Please design the last gear of a rover's drive, which turns the wheel axle. It must pass 0.98 N m at stall and 0.25 N m steadily, at 74 rpm, in grease.

All heights are from the leg's inner face.
- Driving pinion: 12 teeth, module 0.5, 20 degrees, profile shift +0.3, centre 18.5 mm from the axle, teeth free from 5 to 13.3 mm. The stage ratio is 62:12.
- Above those teeth the pinion carries a larger wheel, 12.35 mm in radius, from 13.3 to 16.5 mm.
- Axle: 5 mm seat from 5.8 to 21.8 mm, knurled from 6.5 to 15.5 mm.
- Inner bush: its boss is 11.6 mm in diameter and ends at 5.6 mm.
- Housing: leaves a radius of 16.2 mm round the axle.

4,000 a year.

The load decides the face width. At stall the 62 teeth take 0.98 / 0.0155 = 63 N. I use nearly all the free pinion: 8 mm of face, from 4.8 to 12.8 mm, of which 7.8 mm meshes. With a form factor of 0.4 the roots see about 40 MPa, a short overload that PA6 tolerates.

The gear is moulded, so a solid disc 8 mm thick would sink and warp. A 2 mm web in the middle joins rim and hub instead. The recess beside it also lets the rim pass round the bush's boss.

Torque goes into the axle's knurl, so the hub is 10 mm long and reaches past the rim to cover the knurl. It is 9 mm in diameter: the neighbouring wheel comes within 6.15 mm of the axle, which leaves 1.65 mm. The bore tapers from both ends to about 4.9 mm in the middle, as two mould pins meet there, and is pressed onto the 5 mm seat.

The model, in build123d:

```python
"""Output gear. Z = 0 is the lower end of its rim, 4.8 mm above the leg's inner face."""

import math
from build123d import *

DRAFT = 1
MODULE = 0.5
PRESSURE_ANGLE = 20
SHIFT = 0.3  # plus on the pinions, minus on the wheels
BACKLASH = 0.1
STAGES = [(10, 42), (12, 48), (12, 62)]
OUTPUT_FACE = 8
OUTPUT_WEB = 2
OUTPUT_RIM_R = 13
OUTPUT_HUB_D = 9
OUTPUT_HUB_Z = (1.5, 11.5)
AXLE_SEAT_D = 5


def tan(degrees):
    return math.tan(math.radians(degrees))


def polar(r, degrees):
    return r * math.cos(math.radians(degrees)), r * math.sin(math.radians(degrees))


def post(d, z0, z1, at=((0, 0),), draft=DRAFT, mode=Mode.ADD):
    """Round bosses, d across at z0, that narrow toward z1 (or widen, with a negative draft)."""
    near, far = d / 2, d / 2 - abs(z1 - z0) * tan(draft)
    with Locations(*[(x, y, (z0 + z1) / 2) for x, y in at]):
        if draft:
            Cone(*((near, far) if z1 > z0 else (far, near)), abs(z1 - z0), mode=mode)
        else:
            Cylinder(near, abs(z1 - z0), mode=mode)


def bore(d, z0, z1, at=((0, 0),), draft=0):
    """Holes, d across at their mouth z0."""
    post(d, z0, z1, at, draft, Mode.SUBTRACT)


def lead_in(d, z, way, at=((0, 0),), size=0.3):
    """A chamfer at the mouth z of holes that run up (way 1) or down (way -1)."""
    bore(d + 2 * size, z, z + way * 2 * size, at, 45)


def gear_outline(teeth, shift):
    """Involute teeth. A pinion has a tooth on +X, a wheel a gap."""
    pitch_r = MODULE * teeth / 2
    base_r, tip_r, root_r = pitch_r * math.cos(math.radians(PRESSURE_ANGLE)), pitch_r + MODULE * (1 + shift), pitch_r - MODULE * (1.25 - shift)
    involute = lambda r: math.sqrt((r / base_r) ** 2 - 1) - math.acos(base_r / r)
    thickness = MODULE * (math.pi / 2 + 2 * shift * tan(PRESSURE_ANGLE)) - BACKLASH / 2
    half = lambda r: math.degrees(thickness / 2 / pitch_r + involute(pitch_r) - involute(max(r, base_r)))
    start_r, step = max(root_r, base_r), 360 / teeth
    flank = (start_r, (start_r + tip_r) / 2, tip_r)
    with BuildSketch() as gear:
        with BuildLine():
            for k in range(teeth):
                a = (k + (0 if shift > 0 else 0.5)) * step
                for side in (-1, 1):
                    ThreePointArc(*[polar(r, a + side * half(r)) for r in flank])
                    if start_r > root_r:
                        Line(polar(root_r, a + side * half(root_r)), polar(start_r, a + side * half(start_r)))
                Line(polar(tip_r, a - half(tip_r)), polar(tip_r, a + half(tip_r)))
                Line(polar(root_r, a + half(root_r)), polar(root_r, a + step - half(root_r)))
        make_face()
    return gear.sketch


recess = (OUTPUT_FACE - OUTPUT_WEB) / 2
with BuildPart() as gear:
    extrude(gear_outline(STAGES[2][1], -SHIFT), OUTPUT_FACE, dir=(0, 0, 1))
    bore(2 * OUTPUT_RIM_R, 0, recess, draft=3)
    bore(2 * OUTPUT_RIM_R, OUTPUT_FACE, OUTPUT_FACE - recess, draft=3)
    for mouth in OUTPUT_HUB_Z:
        post(OUTPUT_HUB_D, OUTPUT_FACE / 2, mouth)
    for mouth in OUTPUT_HUB_Z:
        bore(AXLE_SEAT_D - 0.01, mouth, sum(OUTPUT_HUB_Z) / 2, draft=0.5)
    lead_in(AXLE_SEAT_D, OUTPUT_HUB_Z[1], -1)

result = gear.part
```
